- Frame of a robot's two-finger gripper. Heights count from the robot's tool face.
- Below: a camera housing, its front at 13.5 mm. It has a pilot Ø55.9 × 3.5, a 0.5 mm gasket to be pressed to 0.4, a Ø3 pin at radius 33 and 90°, and four M4 threads at radius 33 and ±30°, ±150°. The screws must be reached from the fingers' end.
- Inside: a gear motor, Ø32 × 52, its face at 96 mm, with a sealed shaft, a pilot Ø16 × 5 that carries an O-ring, and M3 threads 13 mm either side of the axis. A board, Ø53, lies under it.
- Above: two racks run at 102 to 111 mm, 7.2 to 21.5 mm either side of the axis, with a pinion Ø17.6 between them. A cap closes them in, held by four M3 screws 25 mm from the axis, at 0°, 90°, 180° and 270°.
- Each finger grips with up to 200 N, at most 57 mm above the racks' middle.
- Splashes: motor and board must stay dry; the racks may get wet.
- 4,000 a year.

The wet racks and the dry motor need a wall between them. A 6 mm web does this: the motor is screwed up against it, and the O-ring on its pilot, with the motor's own shaft seal, closes the shaft's hole. The motor's two screws pierce the web outside the O-ring, so they must go in with thread locker, under their heads too, to seal their holes. The ways above run out at both sides, so water drains.

The body is turned from 6061-T6 bar, then milled and black anodised. A casting would still need its ways, bores and seats cut, and 4,000 a year hardly repay the die. The ways' back walls leave the racks 0.015 mm, since play there shows at the fingertips. Milling and anodising vary by more than that, so each rack is ground to suit its finished way.

The waist is 48 mm across, a 6 mm wall round the motor's 36 mm bore. It leaves the four M4 screws free: they seat in recesses of the foot, and 8 mm flutes in the head let screw and driver past while the fingers stand 10 to 25 mm apart. Shut or wide open, the racks lie across two of the flutes. The head is 68 mm across, with flats at 62.

The bore centres on the camera's pilot. The pin's slot is 1 mm longer than the pin radially, so it only sets the angle.

The model, in CadQuery:

```python
"""Gripper body. The room of motor and board is sealed. The stainless racks and pinion run outside it, in grease, in ways that drain at both ends."""

import math
import cadquery as cq

LEAD_IN = 0.5
EDGE = 0.3
DRILL_POINT = 140
PITCH = {2: 0.4, 3: 0.5, 4: 0.7, 6: 1}
CLEARANCE = {2: 2.4, 3: 3.4, 4: 4.5, 6: 6.6}
COUNTERBORE = {3: 6, 4: 7.5, 6: 11}
DOWEL_PLAY, DOWEL_SLACK = 0.02, 1  # across and along a dowel's radial slot
PEG_D = 3
TOOL_R = 37.5
CAMERA_FRONT = 13.5
HAND_PILOT_R = 28
HAND_PEG_DEPTH = 3.5
HAND_GASKET_R = 36.3
HAND_GASKET_SQUEEZED = 0.4
HAND_BASE, WAIST_R, WAIST_FROM, WAIST_TO, HEAD_R, HEAD_FROM, HEAD_TOP, HEAD_FLATS = 41, 24, 56, 78, 34, 91, 111, 62
FOOT_BLEND, WAIST_BLEND, HEAD_BLEND = 8, 12, 4
PANEL, PANEL_Z, PANEL_X, PANEL_CORNER = (20, 10), 25, 35.5, 3
HAND_SCREW_R, HAND_SCREW_ANGLES, HAND_SCREW_SEAT = 33, (30, 150, 210, 330), 37
WINDOW_X, WINDOW_Y, WINDOW_CORNER = 24.5, 10, 2.6  # the screws' recesses are open to the side
FLUTE_D = 8  # lets a screw and a straight driver past the head
HAND_ROOM, MOTOR_BORE_R, MOTOR_FACE = 33, 18, 96
MOTOR_PILOT_R = 8
MOTOR_SCREW_X = 13
MOTOR_SCREW_SEAT = 102
MODULE_M = 0.8
TEETH = 20
PINION_R = MODULE_M * TEETH / 2
RACK_FLOOR = 102
RACK_BACK = 21.5
CAP_SCREWS = [(25, 0), (0, 25), (-25, 0), (0, -25)]


def corners(outline):
    """The points of an outline; a third number at a point is its chamfer."""
    points = []
    for before, here, after in zip(outline[-1:] + outline[:-1], outline, outline[1:] + outline[:1]):
        if len(here) == 2:
            points.append(here)
            continue
        for other in (before, after):
            share = here[2] / math.dist(here[:2], other[:2])
            points.append((here[0] + (other[0] - here[0]) * share, here[1] + (other[1] - here[1]) * share))
    return points


def point_length(d):
    return d / 2 / math.tan(math.radians(DRILL_POINT / 2))


def blind_hole(d, depth, drill_d, drill_depth):
    """A hole along -z, and the drilled hole that goes on under it."""
    outline = [(0, 0), (d / 2, 0), (d / 2, -depth), (drill_d / 2, -depth), (drill_d / 2, -drill_depth), (0, -drill_depth - point_length(drill_d))]
    return cq.Workplane("XZ").polyline(outline).close().revolve(360, (0, 0, 0), (0, 1, 0)).val()


def tapped(places, size, depth):
    hole = blind_hole(size, depth, size - PITCH[size], depth + 2 * PITCH[size])
    return places.cutEach(lambda loc: hole.moved(loc), True)


def at_angles(r, angles):
    return [(r * math.cos(a), r * math.sin(a)) for a in map(math.radians, angles)]


def level(z):
    return cq.Workplane("XY", origin=(0, 0, z))


HAND_SCREWS = at_angles(HAND_SCREW_R, HAND_SCREW_ANGLES)
HAND_PEG = (0, HAND_SCREW_R, CAMERA_FRONT)
RACK_TIP = PINION_R - MODULE_M
PINION_POCKET_R = PINION_R + MODULE_M + 0.7
CAP_THREAD = 6.5


def gripper_body_outline():
    gasket = CAMERA_FRONT + HAND_GASKET_SQUEEZED
    return [(HAND_PILOT_R, gasket, LEAD_IN), (HAND_GASKET_R, gasket), (HAND_GASKET_R, CAMERA_FRONT), (TOOL_R, CAMERA_FRONT, EDGE), (TOOL_R, HAND_BASE), (WAIST_R, WAIST_FROM), (WAIST_R, WAIST_TO),
            (HEAD_R, HEAD_FROM), (HEAD_R, HEAD_TOP, EDGE), (MOTOR_PILOT_R, HEAD_TOP), (MOTOR_PILOT_R, MOTOR_FACE, LEAD_IN), (MOTOR_BORE_R, MOTOR_FACE), (MOTOR_BORE_R, WAIST_FROM - 4), (HAND_PILOT_R, HAND_ROOM)]


def gripper_body_section():
    points = corners(gripper_body_outline())
    sketch = cq.Sketch().polygon(points + points[:1])
    for at, radius in (((TOOL_R, HAND_BASE), FOOT_BLEND), ((WAIST_R, WAIST_FROM), WAIST_BLEND), ((WAIST_R, WAIST_TO), WAIST_BLEND), ((HEAD_R, HEAD_FROM), HEAD_BLEND)):
        sketch = sketch.reset().vertices(cq.selectors.NearestToPointSelector((*at, 0))).fillet(radius)
    return sketch.reset()


def panel():
    """The sunk panel in the foot, between two of the screws."""
    return cq.Workplane("YZ", origin=(PANEL_X, 0, PANEL_Z)).rect(*PANEL).extrude(TOOL_R).edges("|X").fillet(PANEL_CORNER)


def hand_slot():
    """A slot that is as wide as its dowel, and longer along the radius: it clocks, and leaves the centring to the pilot."""
    width = PEG_D + DOWEL_PLAY
    return cq.Workplane("XY", origin=HAND_PEG).slot2D(DOWEL_SLACK + width, width, 90).extrude(HAND_PEG_DEPTH)


def screw_windows(side):
    """The two recesses on one side."""
    height = WAIST_FROM - HAND_SCREW_SEAT + 2
    return (
        cq.Workplane("YZ", origin=(side * WINDOW_X, 0, HAND_SCREW_SEAT + height / 2))
        .rarray(2 * WINDOW_Y + WAIST_R, 1, 2, 1)
        .rect(WAIST_R, height)
        .extrude(side * TOOL_R)
        .edges("|X")
        .fillet(WINDOW_CORNER)
    )


body = cq.Workplane("XZ").placeSketch(gripper_body_section()).revolve(360, (0, 0, 0), (0, 1, 0))
body = body.cut(level(WAIST_TO).rarray(1, HEAD_FLATS + HEAD_R, 1, 2).rect(2 * HEAD_R, HEAD_R).extrude(HEAD_TOP))

# Ways of the racks, and the pinion's pocket between them
ways = (
    level(RACK_FLOOR)
    .rarray(1, RACK_BACK + RACK_TIP - 0.2, 1, 2)
    .rect(3 * HEAD_R, RACK_BACK - RACK_TIP + 0.2)
    .extrude(HEAD_TOP - RACK_FLOOR)
)
pocket = level(RACK_FLOOR).circle(PINION_POCKET_R).extrude(HEAD_TOP - RACK_FLOOR)
body = body.cut(ways.union(pocket))

body = (
    body.copyWorkplane(level(HEAD_TOP))
    .rarray(2 * MOTOR_SCREW_X, 1, 2, 1)
    .cboreHole(CLEARANCE[3], COUNTERBORE[3], HEAD_TOP - MOTOR_SCREW_SEAT, HEAD_TOP - MOTOR_FACE)
)
body = tapped(body.copyWorkplane(level(HEAD_TOP)).pushPoints(CAP_SCREWS), 3, CAP_THREAD)
body = body.copyWorkplane(level(HAND_SCREW_SEAT)).pushPoints(HAND_SCREWS).hole(CLEARANCE[4], HAND_SCREW_SEAT)
body = body.cut(level(WAIST_TO).pushPoints(HAND_SCREWS).circle(FLUTE_D / 2).extrude(HEAD_TOP))
for side in (1, -1):
    body = body.cut(screw_windows(side))
body = body.cut(panel())
body = body.cut(hand_slot())

result = body
```
